Each tail surface of a small UAV is moved by a rod from a servo under the wing. One part must fit both elevator and rudder, so 200 are needed a year.

Measured from the eye in the control horn:

- Horn: 1.5 mm thick, with a 1.1 mm eye. A snap-on keeper, 1 mm thick, slips over the rod's end behind the horn and clips onto the rod in front of it, 2.6 mm to the side of the eye's middle.
- At the servo the rod is clamped by a set screw in a 4.5 mm post with a 1.4 mm cross hole. The post's middle is 424 mm away for the elevator and 435 mm for the rudder.
- Between the two, a carbon sleeve with a 1.2 mm bore is bonded on against buckling. It is slid on from the servo's end.
- A stalled servo pushes or pulls with 11 N.
- Outdoor use, no play from wear.

The eye and the sleeve's bore leave room for a 1 mm wire. Stainless spring steel 301 resists rust and wear in the eye without a coating that would fill the fit.

One end is bent square, with a 2 mm radius, and passes through the horn. Its tip reaches 3.4 mm beyond the horn's middle, so it shows behind the keeper. The long part runs 2.6 mm to the other side, where the keeper clips on. There 11 N makes 11 × 2.6 / 0.098 mm³ = 290 MPa of bending, far below what this wire bears.

The other end stays straight, so the sleeve can slide on and the length can be set at the clamp. At 442 mm the wire passes the post's middle by 18 mm at the elevator and 7 mm at the rudder. Both uses share one part, with no second bend to match.

CAD program (OpenSCAD, mm):

```openscad
// Tail pushrod.

$fn = 96;

ROD_D = 1;
ROD_BEND = 2;
TAIL_ROD = 442;
// a bent end reaches so far to each side of its horn or arm
ROD_ASIDE = 2.6;
ROD_TIP = 3.4;

eps = 0.01;

// A pushrod from the tip at its horn, bent once and then straight along -y.
module pushrod(long, d = ROD_D, radius = ROD_BEND) {
    // tip through the horn
    translate([radius - ROD_ASIDE - eps, 0, 0])
        rotate([0, 90, 0])
            cylinder(d = d, h = ROD_TIP + ROD_ASIDE - radius + eps);

    // bend
    translate([radius - ROD_ASIDE, -radius, 0])
        rotate([0, 0, 90])
            rotate_extrude(angle = 90)
                translate([radius, 0])
                    circle(d = d);

    // long straight
    translate([-ROD_ASIDE, -long, 0])
        rotate([-90, 0, 0])
            cylinder(d = d, h = long - radius + eps);
}

pushrod(TAIL_ROD);
```
